Each journal of a rotor being balanced, 10 to 90 mm thick, lies between two of these wheels, whose axes are 82 mm apart; a thin journal presses each with up to 340 N, and a thick one turns them at about 1,440 r/min. A wheel runs on two bearings of 15 × 32 × 9 mm, set 1.2 mm apart on a fixed pin and reaching from 2.4 to 21.6 mm off the carrier's face, which it must not touch, and its outer end takes a dust cover with four M3 screws on a 50 mm circle. Any run-out reaches the force sensor as a false signal, journals may lie slightly askew, the workshop is oily and dusty, and 400 wheels are needed a year.

Roundness counts most here, since a wheel that runs out shakes the journal and imitates unbalance. After turning and induction hardening, bore and tread are therefore ground in one holding. Hardened 100Cr6 resists the dents that 340 N on a thin journal's small contact patch would leave in soft steel.

The diameter of 78 mm leaves 4 mm between the two wheels. The tread is crowned by 0.2 mm, so that a journal lying askew bears near the middle and not on an edge.

At 20 mm wide, the wheel covers both bearings with 0.4 mm to spare at each end and stays 2 mm off the carrier. The bore is 31.99 mm, a light press for the outer rings. A groove in its middle takes a circlip, against which one bearing is pressed from each side, so the bore needs no shoulder and can be ground straight through. The cover's four threads are 8 mm deep.

The model, in OpenSCAD:

```openscad
// Roller.
// Crowned tread; a bearing 6002 is pressed in from each side against the circlip in the middle.
// z = 0 is the end toward the carrier, 2 mm off its face; the dust cover goes on the other end.

$fn = 192;
eps = 0.01;

BORE_CLIP_32 = [33.7, 1.2];     // groove diameter, clip thickness
ROLLER_D = 78;
ROLLER_W = 20;
CROWN = 0.2;
COVER_CIRCLE = 50;
COVER_SCREWS = 4;
COVER_SCREW_D = 3;
COVER_SCREW_DEPTH = 8;
B6002 = [15, 32, 9];            // bore, outer diameter, width
EDGE = 1;                       // chamfer beside the tread


// A bore along z with a lead-in at both mouths.
module bored(d, start, end, edge = 0.5) {
    rotate_extrude()
        polygon([
            [0, start - eps],
            [d / 2 + edge + eps, start - eps],
            [d / 2, start + edge],
            [d / 2, end - edge],
            [d / 2 + edge + eps, end + eps],
            [0, end + eps]
        ]);
}

// Groove of a bore circlip.
module clip_groove(clip, middle) {
    translate([0, 0, middle - clip[1] / 2 - 0.05])
        cylinder(d = clip[0], h = clip[1] + 0.1);
}

module cover_holes() {
    for (k = [0 : COVER_SCREWS - 1])
        rotate([0, 0, (k + 0.5) * 360 / COVER_SCREWS])
            translate([COVER_CIRCLE / 2, 0, ROLLER_W - COVER_SCREW_DEPTH])
                cylinder(d = COVER_SCREW_D, h = COVER_SCREW_DEPTH + eps);
}

module tread() {
    rim = ROLLER_D / 2;
    half = ROLLER_W / 2 - EDGE;
    crown_r = (half * half + CROWN * CROWN) / (2 * CROWN);
    steps = 12;
    crown = [
        for (i = [0 : steps])
            let (h = half * (2 * i / steps - 1))
                [rim - crown_r + sqrt(crown_r * crown_r - h * h), ROLLER_W / 2 + h]
    ];
    rotate_extrude()
        polygon(concat(
            [[0, 0], [rim - CROWN - EDGE, 0]],
            crown,
            [[rim - CROWN - EDGE, ROLLER_W], [0, ROLLER_W]]
        ));
}

module roller() {
    difference() {
        tread();
        cover_holes();
        bored(B6002[1] - 0.01, 0, ROLLER_W);
        clip_groove(BORE_CLIP_32, ROLLER_W / 2);
    }
}

roller();
```
